The body of a 13.2 kW servo motor holds the stator, sheds its heat and joins two end shields. Distances run back from its front face, heights from the axis; millimetres.

- Length 376. The shields' 150 registers enter 15 in front and 8 at the rear.
- Stator: steel, 150.25 across, 200 long, front end at 106. It enters from the rear and must hold 180 Nm with the body at 110 °C and the stator at 125 °C. Assembly may heat the body to 200 °C.
- 1.3 kW goes into air blown forward along the outside.
- Four M8 tie rods run its full length on the diagonals, at radius 85.
- M12 flange bolts lie 76 from both centre lines; their heads need access from behind.
- Flat top at height 93, 60 wide, for a terminal box, a lifting eye (at 211) and a plug (at 352). Wire openings: 20 wide at 80; 10 wide at 24, 9 left of centre seen from the front; 18 wide under the plug. Four M5 screws hold the box, at 16 and 86, 21 to either side of centre; four M3 screws hold the plug, on a 22.6 square.
- A 6 mm dowel, pressed 10 deep into the body, sets the angle of each shield: in front at height 84 on the centre line, at the rear at height 81 and 20 to the right, seen from the front.
- Four M5 screws hold the blower's collar to the rear face: one 55 to the right and 74 up, seen from the front, the others at quarter turns from it.
- Fits a 192 square.
- 2,000 a year.

Air runs lengthwise, so the fins do too. A casting drawn along 376 mm would gain 6.6 mm per fin flank at 1° of draft and choke the channels. An extrusion in 6063-T6 needs no draft. Its section brings 2.4 mm fins, the flat top, square corner notches for the flange bolts and the four 9 mm tie rod holes, which would otherwise be drilled 376 mm deep.

The channels reach in no farther than radius 81, which leaves 6 mm between them and the stator. The bore is extruded at 148 mm and opened to 150 mm from the rear up to 106 mm, so the hot body receives the stator against a 1 mm shoulder.

At working heat about 0.12 mm of the 0.25 mm shrink remains. That grips with some 2,800 Nm, far above 180 Nm, and needs no screws through the wall. A 16 mm deep front register takes the other shield. The notches begin 66.5 mm from the centre lines, so the round 18 mm head of an M12 socket screw clears them by 0.5 mm.

The part in CadQuery (millimetres):

```python
"""Housing. Its axis is z, y is up, and its front face lies at z = 0, with the body toward -z.

Stations (..._X) count from the flange's front face, 20 in front of the housing's, and are negative toward the rear.
"""

import cadquery as cq
from math import cos, radians, sin, tan

FLANGE_T = 20
REGISTER_D = 150
FRONT_REGISTER_L = 15
LEAD_IN = 0.8
HOUSING_L, FIN_TIP, NOTCH, NOTCH_R = 376, 93, 66.5, 3
HOUSING_BORE, ROOT_R = 148, 81
FIN_T, FIN_TIP_R = 2.4, 0.6
SIDE_FINS = (0, 9, 18, 27.5, 38.5, 50)  # the underside has fins at the same places
STRIP_HALF, THICK_FIN = 30, (35, 39)
RIB_FROM, RIB_SLOT, RIB_SLOT_DEPTH, RIB_BEVEL = 59, (61.2, 63.7), 6, 1.5
OUTER_CHANNEL_DEPTH, STRIP_CHANNEL_DEPTH = 13, 14
TIE_R = 85
TIE_HOLE_D = 9
DOWEL_D = 6
DOWEL_L = 16
DOWEL_PROUD = 6
DOWEL_GRIP = 0.02
FRONT_DOWEL_AT = (0, 84)
REAR_DOWEL_AT = (20, 81)
DOWEL_DRILL, DOWEL_SPARE = 5.8, 1  # the drill goes this much deeper than the reamer
HOUSING_X = -FLANGE_T
EYE_X = -231
FEEDBACK_X = -372
PLUG_HOLE_D = 18
PLUG_PITCH = 22.6
STACK_X = -126
COLLAR_SCREW_AT = (55, 74)
BOX_X = -66
FOOT_AT = -5
BOX_SCREW_PITCH = (70, 42)
LEAD_WAY_AT = (-34, 0)
LEAD_HOLE_D = 20
BRAKE_WAY_AT = (22, -9)
BRAKE_HOLE_D = 10
PITCH = {3: 0.5, 4: 0.7, 5: 0.8, 6: 1, 8: 1.25, 10: 1.5}
CORE_DRILL = {3: 2.5, 4: 3.3, 5: 4.2, 6: 5, 8: 6.8, 10: 8.5}
DRILL_POINT = 140
THREAD_DEPTH = {"tie": 18, "collar": 10.5, "box": 9.5, "plug": 6, "claw": 6, "hood": 12,
                "tail": 13, "lid": 11.5, "board": 9.5, "terminal": 7.5, "earth": 10.5}


def polar(r, angle):
    return r * cos(radians(angle)), r * sin(radians(angle))


def ring_of(r, count, start=0):
    return [polar(r, start + 360 * k / count) for k in range(count)]


def pinwheel(x, y):
    return [(x, y), (-y, x), (-x, -y), (y, -x)]


def corners(pitch, at=0):
    return [(at + sx * pitch[0] / 2, sy * pitch[1] / 2) for sx, sy in ((1, 1), (-1, 1), (-1, -1), (1, -1))]


def drill_depth(d, thread):
    return thread + 2 * PITCH[d]


TIES = ring_of(TIE_R, 4, 45)
DOWEL_DEPTH = DOWEL_L - DOWEL_PROUD
COLLAR_SCREWS = pinwheel(*COLLAR_SCREW_AT)
BOX_SCREWS = corners(BOX_SCREW_PITCH, FOOT_AT)
PLUG_SCREWS = corners((PLUG_PITCH, PLUG_PITCH))


def turned(points):
    """A solid of revolution about z from its (radius, z) outline."""
    return cq.Workplane("XZ").polyline(points).close().revolve()


def tapped_hole(d, thread):
    """What drill and tap take away below z = 0."""
    core, depth = CORE_DRILL[d] / 2, drill_depth(d, thread)
    return turned([(0, 0), (d / 2, 0), (d / 2, -thread), (core, -thread), (core, -depth), (0, -depth - core / tan(radians(DRILL_POINT / 2)))])


def dowel_hole(d, depth):
    """What drill and reamer take away below z = 0."""
    core, floor = DOWEL_DRILL / 2, -depth - DOWEL_SPARE
    return turned([(0, 0), (d / 2, 0), (d / 2, -depth), (core, -depth), (core, floor), (0, floor - core / tan(radians(DRILL_POINT / 2)))])


def channels(edges, depths):
    """The air channels of one side, which looks along +y: (middle, width, depth) from the fins' edges."""
    found = []
    for k, (a, b) in enumerate(zip(edges[::2], edges[1::2])):
        middle, width = (a + b) / 2, b - a
        to_root = FIN_TIP - ((ROOT_R + width / 2) ** 2 - middle ** 2) ** 0.5 + width / 2
        found.append((middle, width, depths.get(k, to_root)))
    found.append((sum(RIB_SLOT) / 2, RIB_SLOT[1] - RIB_SLOT[0], RIB_SLOT_DEPTH))
    return found + [(-middle, width, depth) for middle, width, depth in found]


def channel_cutter(cuts):
    """What the air channels take away from the side that looks along +y."""
    cutter = cq.Workplane("XY")
    for middle, width, depth in cuts:
        cutter = cutter.moveTo(middle, FIN_TIP).slot2D(2 * depth, width, 90)
    return cutter.extrude(-HOUSING_L)


def is_notch(edge):
    c = edge.Center()
    return max(abs(c.x), abs(c.y)) < NOTCH + 1


def is_fin_tip(edge):
    c = edge.Center()
    return max(abs(c.x), abs(c.y)) > FIN_TIP - 0.01 and min(abs(c.x), abs(c.y)) < RIB_SLOT[1] + 0.1


def housing_profile():
    """The finned profile at full length, with its bore and tie holes."""
    fin_edges = [fin + s * FIN_T / 2 for fin in SIDE_FINS for s in (-1, 1)][1:] + [RIB_FROM]
    side = channel_cutter(channels(fin_edges, {5: OUTER_CHANNEL_DEPTH}))
    top = channel_cutter(channels([STRIP_HALF, *THICK_FIN, *fin_edges[-3:]], {0: STRIP_CHANNEL_DEPTH, 2: OUTER_CHANNEL_DEPTH}))
    wide = cq.Workplane("XY").rect(2 * FIN_TIP, 2 * NOTCH).extrude(-HOUSING_L).edges("|Z").chamfer(RIB_BEVEL)
    tall = cq.Workplane("XY").rect(2 * NOTCH, 2 * FIN_TIP).extrude(-HOUSING_L).edges("|Z").chamfer(RIB_BEVEL)
    body = wide.union(tall).edges("|Z").filter(is_notch).fillet(NOTCH_R)
    for turn, cutter in ((0, top), (90, side), (180, side), (270, side)):
        body = body.cut(cutter.rotate((0, 0, 0), (0, 0, 1), turn))
    body = body.edges("|Z").filter(is_fin_tip).fillet(FIN_TIP_R)
    body = body.cut(cq.Workplane("XY").circle(HOUSING_BORE / 2).extrude(-HOUSING_L))
    return body.cut(cq.Workplane("XY").pushPoints(TIES).circle(TIE_HOLE_D / 2).extrude(-HOUSING_L))


FRONT = cq.Workplane("XY")
REAR = cq.Workplane(cq.Plane(origin=(0, 0, -HOUSING_L), xDir=(1, 0, 0), normal=(0, 0, -1)))  # its y points down
# the housing's top strip, where x is the station
STRIP = cq.Workplane(cq.Plane(origin=(0, FIN_TIP, -HOUSING_X), xDir=(0, 0, 1), normal=(0, 1, 0)))


def sink(body, face, points, tool):
    """Cut the tool into the body at each of the points on a face."""
    shape = tool.val()
    return body.copyWorkplane(face).pushPoints(points).cutEach(lambda loc: shape.moved(loc), True)


STRIP_HOLES = [(BOX_X + LEAD_WAY_AT[0], LEAD_WAY_AT[1], LEAD_HOLE_D), (BOX_X + BRAKE_WAY_AT[0], BRAKE_WAY_AT[1], BRAKE_HOLE_D), (FEEDBACK_X, 0, PLUG_HOLE_D)]

r, through = REGISTER_D / 2, FIN_TIP - 60
housing = housing_profile()

# front register, and the stator's seat, which ends in a shoulder
front, shoulder = -FRONT_REGISTER_L - 1, STACK_X - HOUSING_X
housing = housing.cut(turned([(0, 0), (r + LEAD_IN, 0), (r, -LEAD_IN), (r, front), (0, front)]))
housing = housing.cut(turned([(0, shoulder), (r, shoulder), (r, LEAD_IN - HOUSING_L), (r + LEAD_IN, -HOUSING_L), (0, -HOUSING_L)]))

for x, y, d in STRIP_HOLES:
    housing = housing.copyWorkplane(STRIP).pushPoints([(x, y)]).hole(d, through)
housing = housing.copyWorkplane(STRIP).pushPoints([(EYE_X, 0)]).hole(8, through)

dowel = dowel_hole(DOWEL_D - DOWEL_GRIP, DOWEL_DEPTH)
housing = sink(housing, FRONT, [FRONT_DOWEL_AT], dowel)
housing = sink(housing, REAR, [(REAR_DOWEL_AT[0], -REAR_DOWEL_AT[1])], dowel)

housing = sink(housing, STRIP, [(FEEDBACK_X + x, y) for x, y in PLUG_SCREWS], tapped_hole(3, THREAD_DEPTH["plug"]))
housing = sink(housing, STRIP, [(BOX_X + x, y) for x, y in BOX_SCREWS], tapped_hole(5, THREAD_DEPTH["box"]))
housing = sink(housing, REAR, [(x, -y) for x, y in COLLAR_SCREWS], tapped_hole(5, THREAD_DEPTH["collar"]))

result = housing
```
